- Closes the cell bay under a toy for children from three. It may open only with a tool, and its screw must stay with it.
- Datum: x across and y rearward from the toy's centre, z up from the floor, in mm.
- Bay opening: x ±28.3, y 7.2 to 52.2. Round it the chassis has a rebate for the door's plate, up to z 5: x ±29.8, y 7.05 to 52.35, with an arm for the hooks to x -35.7, y 15.3 to 37.7, and an arm 8 wide to the screw, rounded about its axis. The door's underside lies flush at z 3.5.
- Three AA cells lie along x at y 14.7, 29.7 and 44.7; their lowest line is z 5.55.
- At the -x end the chassis floor, top z 5.2, has an edge at x -35.7 to hang from, open at y 19.5 and 33.5, each 6.6 wide.
- At (34, 29.7) an M2.5 nut sits at z 10.4 to 12.4, above a pocket 7.9 across that ends at z 7.
- The screw is M2.5 × 8, waisted to 1.8 between its head and a 3.2 mm thread; its head is 1.7 high.
- 100,000 doors are needed a year.

One screw is quicker for a parent than two, so the other end hooks in. Two hooks, each 6 mm wide, reach 2.1 mm over the chassis floor. The door goes in tilted, hooks first, and swings shut.

The screw's hole is 2.1 mm. Its 1.8 mm waist turns freely there, but the 2.5 mm thread cannot fall back through. The head sits in a well whose floor is 1.6 mm thick, and ends 0.2 mm inside the underside.

The plate is 1.5 mm of ABS, injection moulded with hooks and well in one piece. Three low ribs, 30 mm long, stand under the cells and limit their drop to 0.15 mm.

CAD program (build123d, mm):

```python
"""Battery door. Two hooks at one end and a sunk screw at the other. The screw's thread is larger than its hole, so it stays with the door."""

import math
from build123d import *

DRAFT = 0.7
WELL_D = 5.2
WELL_OUT = 7.6
WELL_FLOOR = 1.6
SKIRT_Z = 3.5
FLOOR_Z = 5.2  # top of the chassis plate
CELL_D = 14.3
CELL_PITCH = 15.0
CELL_Z = 12.7
BAY_Y = 29.7
BAY_HALF = 1.5 * CELL_PITCH
CELLS_Y = [BAY_Y + k * CELL_PITCH for k in (-1, 0, 1)]
DOOR_T, DOOR_X, DOOR_TONGUE_X, DOOR_SCREW, DOOR_SCREW_Z = 1.5, 29.6, -35.5, (34.0, BAY_Y), 7.0
CAPTIVE_HOLE = 2.1
HOOK_W, HOOKS_Y = 6.0, (19.5, 33.5)


def tan(angle):
    return math.tan(math.radians(angle))


def cut(*solids):
    add(list(solids), mode=Mode.SUBTRACT)


def pin(d, tip, root, draft=DRAFT):
    """A boss or a cored hole: d across at its tip, wider toward its root."""
    way = Vector(root) - Vector(tip)
    plane = Plane(tip, z_dir=way)
    if not draft:
        return Solid.make_cylinder(d / 2, way.length, plane)
    return Solid.make_cone(d / 2, d / 2 + way.length * tan(draft), way.length, plane)


def faceted(rings):
    """A solid of flat faces through rings of corners."""
    sides = [(a[k - 1], a[k], b[k], b[k - 1]) for a, b in zip(rings, rings[1:]) for k in range(len(a))]
    return Solid(Shell([Face(Wire.make_polygon(corners)) for corners in (rings[0], *sides, rings[-1])])).fix()


def block(x, y, z, along=None, r=0.0, draft=DRAFT):
    """A rib, pad or pocket between pairs of coordinates. The pair of the axis named runs from tip to root; r rounds the corners along it."""
    k = "xyz".index(along or "z")
    w, u, v = ((x, y, z)[(k + i) % 3] for i in range(3))
    frame = (Plane.YZ, Plane.ZX, Plane.XY)[k]
    rings = []
    for at, g in ((w[0], 0), (w[1], abs(w[1] - w[0]) * tan(draft) * bool(along))):
        u0, u1, v0, v1 = min(u) - g, max(u) + g, min(v) - g, max(v) + g
        rings.append([frame.from_local_coords((a, b, at)) for a, b in ((u0, v0), (u1, v0), (u1, v1), (u0, v1))])
    solid = faceted(rings)
    return solid.fillet(r, [e for e in solid.edges() if abs(e.tangent_at().dot(frame.z_dir)) > 0.5]) if r else solid


def door_outline(grow, z0, z1):
    """The door's plate, with the tongue for its hooks and the ear for its screw."""
    with BuildPart() as plate:
        with BuildSketch(Plane.XY.offset(z0)):
            with Locations((0, BAY_Y)):
                Rectangle(2 * (DOOR_X + grow), 2 * (BAY_HALF + grow - 0.05))
            with Locations((DOOR_TONGUE_X / 2, sum(HOOKS_Y) / 2)):
                Rectangle(-DOOR_TONGUE_X + 2 * grow, HOOKS_Y[1] - HOOKS_Y[0] + HOOK_W + 2 + 2 * grow)
            with Locations((DOOR_SCREW[0] - 5, DOOR_SCREW[1])):
                SlotCenterToCenter(10, WELL_OUT + 2 * grow)
        extrude(amount=z1 - z0)
    return plate.part


top = SKIRT_Z + DOOR_T
with BuildPart() as door:
    add([door_outline(0.03, SKIRT_Z, top), pin(WELL_OUT - 0.1, (*DOOR_SCREW, DOOR_SCREW_Z), (*DOOR_SCREW, top - 0.2))])
    with BuildSketch(Plane.XZ):
        with Locations((DOOR_TONGUE_X, FLOOR_Z + 0.05)):
            Polygon((0, -1), (1.3, -1), (1.3, 0.7), (0.8, 1.3), (-2.3, 1.3), (-2.3, 0.4), (-1.7, 0), (0, 0), align=None)
    hook = extrude(amount=HOOK_W / 2, both=True, mode=Mode.PRIVATE)
    add([hook.moved(Pos(0, y)) for y in HOOKS_Y])
    add([block((-15, 15), (y - 0.5, y + 0.5), (CELL_Z - CELL_D / 2 - 0.15, top - 0.2)) for y in CELLS_Y])  # ribs under the cells
    cut(pin(WELL_D, (*DOOR_SCREW, DOOR_SCREW_Z - WELL_FLOOR), (*DOOR_SCREW, SKIRT_Z - 1)), pin(CAPTIVE_HOLE, (*DOOR_SCREW, SKIRT_Z), (*DOOR_SCREW, DOOR_SCREW_Z), 0))

result = door.part
```
